We need the cross piece that closes the tail of a small off-road vehicle's welded steel frame. Measure from the vehicle's centreline and from its flat rear plane.

Four sloping struts carry it from below, at 170 and 333 mm either side. Their tops are cut level; each footprint is 38 mm wide and 47 mm long, centred 25 mm ahead of the rear plane. Four 32 mm square posts stand on top, at 170 and 336 mm either side, centred 21 mm ahead of that plane. They can be cut to suit your height. Side panels cover the ends and stand 704 mm apart.

A level towing plate, 95 mm wide and 6.35 thick, is joined by its front edge to the rear face on the centreline, its middle 34 mm above the struts' tops, and pulls with 2.6 kN. The place is wet and muddy. Five a year.

The strut footprints set the section: 47 mm long, they need a 50 mm face, which leaves 1.5 mm at each end. A 50 x 50 x 2 box tube in S355 gives that, welds to struts and posts of the same family, and puts its rear face on the rear plane.

Towing bends it between the inner struts. 2.6 kN × 340 mm / 4 is 221 N m, and the section modulus is 5,900 mm³, so the tube sees 37 MPa. The wall behind the towing plate works harder, at roughly 280 MPa as a 95 mm strip clamped at both edges, still under 355.

It is sawn square to 704 mm, flush with the frame's sides. The side panels close the open ends. There are no holes, because every neighbour is welded on. Powder coating follows with the whole frame.

The part in CadQuery (millimetres):

```python
"""Bumper. X runs along the tube from the middle of its left end, Y points forward and Z up.
The vehicle's centreline is at x = 352, and its rear plane at y = -25."""

import cadquery as cq

BUMPER = 50
WALL = 2
FRAME_Y = 352

length = 2 * FRAME_Y

result = (
    cq.Workplane("YZ")
    .rect(BUMPER, BUMPER)
    .extrude(length)
    .edges("|X")
    .fillet(WALL)
    .faces(">X")
    .workplane(origin=(length, 0, 0))
    .rect(BUMPER - 2 * WALL, BUMPER - 2 * WALL)
    .cutThruAll()
)
```
